The front cover of a walk-behind site machine is a 3 mm steel shell of about 20 kg with its mudguards. It hangs on the two side plates of the axle cradle, at two points a side. I need the piece that bridges the gap at each point.

Measured from the machine's centre plane, the cradle plate's outer face is at 260 mm and the cover's inner face at 277 mm. An M8×12 button-head screw comes from outside through a 9 mm hole in the cover. Mechanics take the cover off in the yard with the wheels on, and can't reach behind the cradle plate to hold a nut. It lives in rain and road dirt. We need 240 a year.

The gap sets the length: 277 − 260 = 17 mm. Since nobody can hold a nut behind the plate, the spacer is itself the nut, with an M8 thread right through. The screw passes 3 mm of cover and has 9 mm left in the thread, more than its own diameter.

I make it 25 mm in diameter. That leaves 8.5 mm of wall round the thread, a broad face for the cover to clamp against, and an edge to weld to the cradle plate. With about 5 kg hanging on each point, strength doesn't decide anything, so it is S235, which welds easily.

It is turned from bar: face, drill, tap and part off. It gets its paint together with the cradle, with the thread masked.

CAD program (CadQuery, mm):

```python
"""Spacer between cradle plate and front cover. z = 0 is the end that is welded to the cradle plate, 260 from the machine's centre plane; z points outward, to the cover."""

import cadquery as cq

CRADLE_Y = 245
CRADLE_T = 15
NOSE_HALF = 280
NOSE_T = 3

NOSE_GAP = NOSE_HALF - NOSE_T - CRADLE_Y - CRADLE_T

spacer = cq.Workplane("XY").circle(12.5).circle(8 / 2).extrude(NOSE_GAP)

result = spacer
```
